Inside a vacuum nozzle, a sliding shaft needs a stop at each end of its travel and must not turn. One small loose part does this, and it must leave the centre free for a cleaning wire.

Radial distances are from the nozzle's axis:
- It lies in a slot 0.8 mm wide, cut across a 3.0 mm barrel. The slot's floor is 0.7 mm from the axis, and the 2.38 mm guide bore breaks through it.
- The shaft, 2.365 mm in diameter, has a flat 0.6975 mm from its axis and 1.58 mm long. Travel must be 0.8 mm and twist at most ±1°.
- An elastic sleeve slides on from the front and should press the part onto the floor.
- The shaft's shoulders push it with 4 N at one end and 0.8 N at the other, for millions of strokes.
- It must come out for washing.

Quantity: 3,000 a year.

Everything rests on two sizes: the thickness and the straight edge. A thickness of 0.78 mm leaves 0.8 mm of travel in the 1.58 mm flat and slips into the slot with 0.02 mm of play. The straight edge is ground, because it sets the twist: at most 0.01 mm over the flat allows about 0.6° each way.

The part is a segment of a 3.1 mm disc, turned and milled on the end of a bar that is already at 45 HRC, then parted off. No heat treatment follows to bend so small a piece. The 4 N load falls on about 0.5 mm², or 8 MPa.

The segment stands 0.05 mm above the barrel, so the sleeve presses it down. A chamfer on its front outer edge lets the sleeve ride over it. The thin horns are cut off at 2.5 mm length, which still reaches the slot's floor on both sides of the bore. Small chamfers along the straight edge lead it onto the flat.

CAD program (build123d, mm):

```python
"""Cross key."""

from build123d import *

barrel_d = 3.0
slot_wide = 0.8
slot_floor = 0.7  # from the axis
key_slip = 0.02  # play in the slot's width
key_length = 2.5
key_proud = 0.05  # above the barrel, so that the sleeve presses it onto the floor
key_chamfer = 0.08  # lead-in
key_d = barrel_d + 2 * key_proud
key_thick = slot_wide - key_slip

# A segment of a disc with its horns cut off
with BuildPart() as key:
    with BuildSketch():
        Circle(key_d / 2)
    extrude(amount=key_thick)
    chamfer(key.edges().filter_by(GeomType.CIRCLE).sort_by(Axis.Z)[-1], key_proud)
    with BuildSketch():
        with Locations((-slot_floor, 0)):
            Rectangle(key_d / 2, key_length, align=(Align.MAX, Align.CENTER))
    extrude(amount=key_thick, mode=Mode.INTERSECT)
    chamfer(key.faces().sort_by(Axis.X)[-1].edges().filter_by(Axis.Y), key_chamfer)

result = key.part
```
